Between a prosthetic foot and the load cell above it, this part carries all that the foot feels. z = 0 is the foot's top face; x runs forward from the cell's axis.
- Load cell: underside at z 17, 65 mm across. It may be touched only within 43 mm diameter, or it reads wrong. Four M6 threads on a 28 mm circle, at 45° to x.
- Foot: two M8 bolts from below at x ±24, through a 14 mm pad.
- Room in the foot's shell: x -48 to 44, 67 mm wide.
- Loads: 3,337 N upward and 182.6 N m fore and aft.
- Indoors, inside a shoe.
- Four a year, and light.

I mill it from 7075-T6, whose strength lets the foot's bolts thread straight into the metal. The shape follows the two bolt patterns: a middle of 21 mm radius for the cell's four screws, and two arms, 22 mm wide, that reach out to 32.5 mm for the foot's bolts.

If the foot tips about an arm's end, the far bolt pulls 182.6 / 0.0565 = 3.2 kN. The M8 threads go right through 16 mm of metal, twice their diameter. On the cell's side two M6 screws share the moment over 29 mm, again about 3.2 kN each.

Only a 38 mm pad, 1 mm high, touches the cell, so the arms stay clear of its outer ring. The M6 heads sit in counterbores 7 mm deep on the foot's side, because the foot must lie flat over them. A 14 mm hole lightens the middle.

The model, in CadQuery:

```python
"""Foot adapter. Between the load cell's inner flange and the carbon foot; z = 0 lies on the foot."""

import math
import cadquery as cq


def polar(radius, angle):
    return radius * math.cos(math.radians(angle)), radius * math.sin(math.radians(angle))


def circle_of(radius, count, first=0):
    return [polar(radius, first + k * 360 / count) for k in range(count)]


def both_sides(x, y):
    return [(-x, y), (x, y)]


CLEARANCE = {2.5: 2.9, 3: 3.4, 4: 4.5, 5: 5.5, 6: 6.6, 8: 9}
CELL_D = 65
CELL_INNER = circle_of(14, 4, 45)
RISER_HIGH = 17
RISER_SEAT = 7
FOOT_BOLTS = both_sides(24, 0)

half, middle = 11, 21

adapter = (
    cq.Workplane("XY")
    .circle(middle)
    .extrude(RISER_HIGH - 1)
    .union(cq.Workplane("XY").rect(CELL_D, 2 * half).extrude(RISER_HIGH - 1))
)
adapter = adapter.edges("|Z exc (<X or >X)").fillet(6)
adapter = adapter.edges("|Z and (<X or >X)").fillet(5)
adapter = adapter.union(
    cq.Workplane("XY").workplane(offset=RISER_HIGH - 1).circle(19).extrude(1)
)

adapter = (
    adapter.faces("<Z")
    .workplane(origin=(0, 0, 0))
    .pushPoints(CELL_INNER)
    .cboreHole(CLEARANCE[6], 11, RISER_SEAT)
)
adapter = adapter.faces("<Z").workplane(origin=(0, 0, 0)).hole(14)
# M8 threads
adapter = adapter.faces("<Z").workplane(origin=(0, 0, 0)).pushPoints(FOOT_BOLTS).hole(8)

result = adapter
```
